This piece joins a column to the fork in which a rotor beam tilts, and it also stops the beam.

Datum: the column's shoulder, 55 in diameter, and its axis. Above it a neck 49.92 in diameter stands 19 high, with a flat 24 from the axis on the rear side, from height 2 up. The tilt axis crosses at height 88, running front to rear. Two upright plates, 12 thick, stand on your piece at height 40, with inner faces 20 in front of and behind the axis. Each has two M5 threads at ±25 and two 4 mm dowels at ±12, in mid-thickness.

The beam is a 15.9 mm tube. At 50° either way it must lie flat on a rubber buffer (25 × 15 high, stud M6 × 10), 50 along the beam from the tilt axis. Each takes 467 N. Steering torque is 0.7 N·m; a run-away into the yaw stop brings 69. A rod swings 42 in front of the axis. Five a year.

Milled from 6061, the block is 64 mm square, flush with the plates' outer faces and 10 mm clear of the swinging rod. A 50 mm bore, 20 mm deep, drops over the neck. Two M6 set screws from the rear bear on the flat and set the direction. They carry steering easily; their grip at 69 N·m has to be tested.

Between the plates the top rises as a roof, 48 mm high. Its flanks slope at 50°, so each buffer lies parallel to the beam at its limit. The seat centres fall 14.6 mm from the axis at height 35, and each has an M6 thread. Only 1.6 mm of metal remains over the bore's corner, but that spot lies outside the buffer's edge.

M5 screws come up from counterbores 10 mm deep, so 40 mm screws reach 10 mm into the plates. Reamed dowel holes, 7 mm deep, place the plates.

The part in OpenSCAD (millimetres):

```openscad
// Head block. Sits over the column's neck and carries the cheeks and the pitch buffers.

$fn = 96;
eps = 0.01;

PITCH_LIMIT = 50;
THREAD = [[3, 0.5], [4, 0.7], [5, 0.8], [6, 1.0], [10, 1.5], [12, 1.75]];  // ISO coarse pitches
CLEAR = [[3, 3.4], [4, 4.5], [5, 5.5], [6, 6.6]];  // clearance holes
REAM_STOCK = 0.2;  // a reamed hole is drilled so much smaller and deeper
REAM_ROOM = 1;
LEAD = 0.5;  // lead-in chamfer of bores, spigots and shaft ends
BLOCK_W = 64;
BLOCK_H = 40;
BLOCK_R = 1;
BLOCK_BORE = 50;
BLOCK_BORE_H = 20;
CHEEK_T = 12;
CHEEK_LOW = -48;
CHEEK_IN = BLOCK_W / 2 - CHEEK_T;  // half the gap between the cheeks
CHEEK_Y = CHEEK_IN + CHEEK_T / 2;
BLOCK_Z = CHEEK_LOW - BLOCK_H;
BLOCK_SET_Z = [6.5, 15.5];  // set screws in the rear face
CHEEK_SCREW_X = 25;
CHEEK_BORE = 9;
CHEEK_BORE_H = 10;
DOWEL_X = 12;
DOWEL_D = 4;
DOWEL_HOLE_H = 7;
BUFFER_H = 15;
BUFFER_THREAD = 6;
BUFFER_TAP = 12;
PITCH_LEVER = 50;  // the beam lies flat on a buffer's face so far from the pitch axis
RIDGE_W = 32;  // the roof between the cheeks, whose flanks carry the buffers
RIDGE_H = 8;
CHANNEL_W = 34;
BEAM_D = 15.875;

function tap_drill(d) = round((d - lookup(d, THREAD) + 0.04) * 10) / 10;

// A blind tapped hole is drilled three pitches deeper than its thread.
function drilled_depth(d, thread_depth) = thread_depth + 3 * lookup(d, THREAD);

// A bore down from the origin, with a lead-in chamfer.
module sunk(d, depth, lead = 0) {
    translate([0, 0, -depth])
        cylinder(d = d, h = depth + eps);
    if (lead > 0)
        translate([0, 0, -lead])
            cylinder(r1 = d / 2, r2 = d / 2 + lead + eps, h = lead + eps);
}

// A blind tapped hole.
module tapped(d, depth) {
    sunk(d, depth);
    sunk(tap_drill(d), drilled_depth(d, depth));
}

// A blind reamed hole, with room for the reamer's chips.
module reamed(d, depth, lead = 0) {
    sunk(d, depth, lead);
    sunk(d - REAM_STOCK, depth + REAM_ROOM);
}

// Places its children at a buffer's seat, on the side s.
module pitch_seat(s) {
    translate([0, 0, -BLOCK_Z])
        rotate([0, s * PITCH_LIMIT, 0])
            translate([s * PITCH_LEVER, 0, -BEAM_D / 2 - BUFFER_H])
                children();
}

difference() {
    union() {
        linear_extrude(BLOCK_H)
            offset(r = BLOCK_R) offset(delta = -BLOCK_R)
                square(BLOCK_W, center = true);
        translate([-BLOCK_W / 2, -RIDGE_W / 2, BLOCK_H - 1])
            cube([BLOCK_W, RIDGE_W, RIDGE_H + 1]);
    }

    rotate([180, 0, 0])
        sunk(BLOCK_BORE, BLOCK_BORE_H, LEAD);

    // cheek screws
    for (x = [-CHEEK_SCREW_X, CHEEK_SCREW_X], y = [-CHEEK_Y, CHEEK_Y])
        translate([x, y, -eps]) {
            cylinder(d = lookup(5, CLEAR), h = BLOCK_H + 2 * eps);
            cylinder(d = CHEEK_BORE, h = CHEEK_BORE_H + eps);
        }

    // dowels
    for (x = [-DOWEL_X, DOWEL_X], y = [-CHEEK_Y, CHEEK_Y])
        translate([x, y, BLOCK_H])
            reamed(DOWEL_D, DOWEL_HOLE_H, LEAD);

    // flanks of the ridge, with the buffers' threads
    for (s = [-1, 1])
        pitch_seat(s) {
            translate([-BLOCK_W / 2, -CHANNEL_W / 2, 0])
                cube([BLOCK_W, CHANNEL_W, BLOCK_H]);
            tapped(BUFFER_THREAD, BUFFER_TAP);
        }

    // set screws
    for (z = BLOCK_SET_Z)
        translate([0, BLOCK_W / 2, z])
            rotate([-90, 0, 0])
                sunk(6, BLOCK_W / 2);
}
```
